In each wheel drive of a robotic mower a gearbox shaft has to turn a separately supported wheel spindle. This part joins them. Two go in each mower, so 60,000 a year.

Distances run along the axle from the gearbox's face:
- Gearbox shaft: 8 mm, with a flat that leaves 7 mm, from 3 to 12 mm.
- Spindle end: same section, from 12.5 to 21 mm, where an 11 mm collar begins.
- The two axes are never quite in line, and neither shaft may load the other's bearings.
- Torque 1.5 N·m in steady work, 2.5 N·m peak, in both directions, at 40 rpm.
- Free space round the shafts: 22 mm across.
- It is slipped on by hand, blind at the second shaft, inside a sealed and dry housing.

A rigid clamp would force the two shafts into line and load their bearings. So this is a loose sleeve with a D-shaped bore, 0.05 mm larger than the shafts on every side. Without torque, their axes may lie up to 0.1 mm apart. Torque pushes the sleeve aside until the round of its bore bears too, which opens the gap at the flat to 0.1 mm. The cost is about 2° of backlash each way at each shaft (0.1 mm / 2.65 mm).

Under torque the sleeve misses a need, because that push uses up the play. If the axes lie apart square to the flat, the round bears on one shaft only, and the force at the other's flat goes into the bearings of both: up to 1.5 N·m / 2.65 mm = 570 N in steady work, and 940 N at peak. An Oldham coupling in steel must take the sleeve's place: a hub with a D bore on each shaft, and between them a ring, 20 mm outside and 9 mm inside, that slides on crossed tongues. These carry the torque as a pair of forces about 14 mm apart, 110 N each in steady work, so that only their friction reaches the bearings, some 30 N if greased. Tongues and slots need lead-ins for the blind fit.

Peak torque bears near the edge of the flat: 2.5 N·m / 2.65 mm = 940 N, along roughly 8 mm of each shaft. That is too much for plastic, so it is steel. Sintering presses the D bore straight to shape, where a turned sleeve would need broaching, and 60,000 a year carries the die.

The outside is 14 mm, which leaves almost 3 mm of wall round the bore, and 2.35 mm at the mouths of the lead-ins. It runs from 3.2 to 20.8 mm, so it is trapped between the end of the gearbox's flat and the collar, and needs no screw. Both ends have a lead-in 0.4 mm deep.

CAD program (CadQuery, mm):

```python
"""Coupling sleeve. Its axis is z, and the gearbox's face lies at z = 89 (MOTOR_X)."""

import math
import cadquery as cq

MOTOR_X = 89
SHAFT_D, SHAFT_FLAT, SHAFT_NECK = 8, 7, 3  # the flat ends so far from a motor's face
BEARINGS_X = (112, 121.5)
COLLAR_X = BEARINGS_X[0] - 2
COUPLING_D, COUPLING_X, COUPLING_PLAY = 14, (MOTOR_X + SHAFT_NECK + 0.2, COLLAR_X - 0.2), 0.05  # play on each side of its D bore


def d_bore(grow, z):
    """The outline of a flatted shaft, grown on every side."""
    r, x = SHAFT_D / 2 + grow, SHAFT_FLAT - SHAFT_D / 2 + grow
    y = math.sqrt(r * r - x * x)
    return cq.Workplane("XY", origin=(0, 0, z)).moveTo(x, y).threePointArc((-r, 0), (x, -y)).close()


def make_coupling():
    """Sintered sleeve, loose on the flats of gearbox shaft and spindle; it floats only while no torque acts."""
    start, end = COUPLING_X
    coupling = (
        cq.Workplane("XY", origin=(0, 0, start))
        .circle(COUPLING_D / 2)
        .extrude(end - start)
        .cut(d_bore(COUPLING_PLAY, start).extrude(end - start))
    )
    for z, way in ((start, 1), (end, -1)):  # lead-ins, with a land for the punches
        coupling = coupling.cut(cq.Solid.makeLoft([d_bore(0.65, z).val(), d_bore(0.25, z + 0.4 * way).val()], True))
    return coupling


result = make_coupling()
```
